Each aileron and the rudder of a foam-winged drone needs a lever to which its servo's push rod is fixed. The rod ends in a ball on an M2 bolt, 19 mm out from the seat in the control surface and 24 mm ahead of the lever's fixing screw, which brings it under the aileron's hinge line. The rod pushes and pulls with up to 17 N. The lever sits in a foam recess of 22.4 × 20.4 mm, the shorter side along the flight direction, with a 5.2 mm hole through the foam behind it. A 2.2 mm tapping screw comes through that hole from a plate on the far side; the foam between is 10 mm thick on the ailerons and 6.5 mm on the rudder. The same lever should serve all three places, 1,800 a year.

One lever for three places at 1,800 a year pays for a small injection mould. Glass-filled nylon keeps the ball from wandering under load.

The foot is 22 × 20 mm and 2.5 mm thick, and spreads the rod's pull over the foam. From it a blade 2.4 mm thick leans forward to a 2.2 mm hole for the ball's bolt. Near its foot the blade is about 10 mm deep, so 17 N at 14 mm bends it in its plane at 17 × 14 / (2.4 × 10² / 6) = 6 MPa.

Behind the foot stands a boss 5 mm across and 4 mm long. It centres the horn in the foam's hole and is short enough for the 6.5 mm rudder. The screw bites in a 1.8 mm pilot, 6 mm deep, drilled after moulding. The mould parts in the middle of the blade, and the gate is on the boss's free end, where its mark touches nothing.

The part in build123d (millimetres):

```python
"""Horn."""

import math
from build123d import *

DRAFT = 1
PILOT = 1.8
ARM_THICK = 2.4
HORN_TIP = (24, 19)
HORN_BASE = (22, 20, 2.5)
X = Vector(1, 0, 0)
Z = Vector(0, 0, 1)
SIDE = Plane.YZ
CUT = Mode.SUBTRACT
SIDES = (1, -1)


def rod(start, way, length, d, mode=Mode.ADD, end_d=None):
    """A cylinder, or a cone that ends with end_d."""
    plane = Plane(start, z_dir=way)
    add(Solid.make_cone(d / 2, end_d / 2, length, plane) if end_d else Solid.make_cylinder(d / 2, length, plane), mode=mode)


def outline(points, radius=0):
    """A polygon with rounded corners; a third number in a point is that corner's own radius."""
    with BuildSketch() as sketch:
        with BuildLine():
            Polyline(*(p[:2] for p in points), close=True)
        make_face()
        for p in points:
            if r := (p[2] if len(p) > 2 else radius):
                fillet(sketch.vertices().sort_by_distance((p[0], p[1], 0))[0], r)
    return sketch.sketch


def box_outline(u0, u1, v0, v1, radius=0):
    return outline([(u0, v0), (u1, v0), (u1, v1), (u0, v1)], radius)


def prism(plane, sketch, start, end, mode=Mode.ADD, taper=0):
    """Extrudes a sketch between two offsets of a plane; a taper narrows it toward the end."""
    face = sketch.faces()[0]
    if taper:
        rim = face.outer_wire()
        narrow = rim.offset_2d(-abs(end - start) * slope(taper), kind=Kind.INTERSECTION)
        add(Solid.make_loft([plane.offset(start) * rim, plane.offset(end) * narrow], ruled=True), mode=mode)
    else:
        extrude(plane.offset(min(start, end)) * face, amount=abs(end - start), dir=plane.z_dir, mode=mode)


def slope(degrees):
    return math.tan(math.radians(degrees))


HORN_BOSS, HORN_BOSS_D, HORN_PILOT = 4, 5, 6


def moulded_horn():
    """The base's inner face lies on z = 0; the blade leans forward to the hinge line."""
    width, length, thick = HORN_BASE
    y, z = HORN_TIP
    with BuildPart() as part:
        for way in SIDES:
            prism(SIDE, box_outline(-length / 2, length / 2, 0, thick), 0, way * width / 2, taper=DRAFT / 2 + 0.1)
        prism(SIDE, outline([(1 - length / 2, thick - 1, 0), (length / 2 - 1, thick - 1, 0), (y + 8, z + 1, 3), (y, z + 4.5, 3)]), -ARM_THICK / 2, ARM_THICK / 2)
        rod((0, 0, 1), -Z, HORN_BOSS + 1, HORN_BOSS_D)
        rod((-5, y, z), X, 10, 2.2, CUT)
    return part.part


with BuildPart() as part:
    add(moulded_horn())
    rod((0, 0, -HORN_BOSS), Z, HORN_PILOT, PILOT, CUT)

result = part.part
```
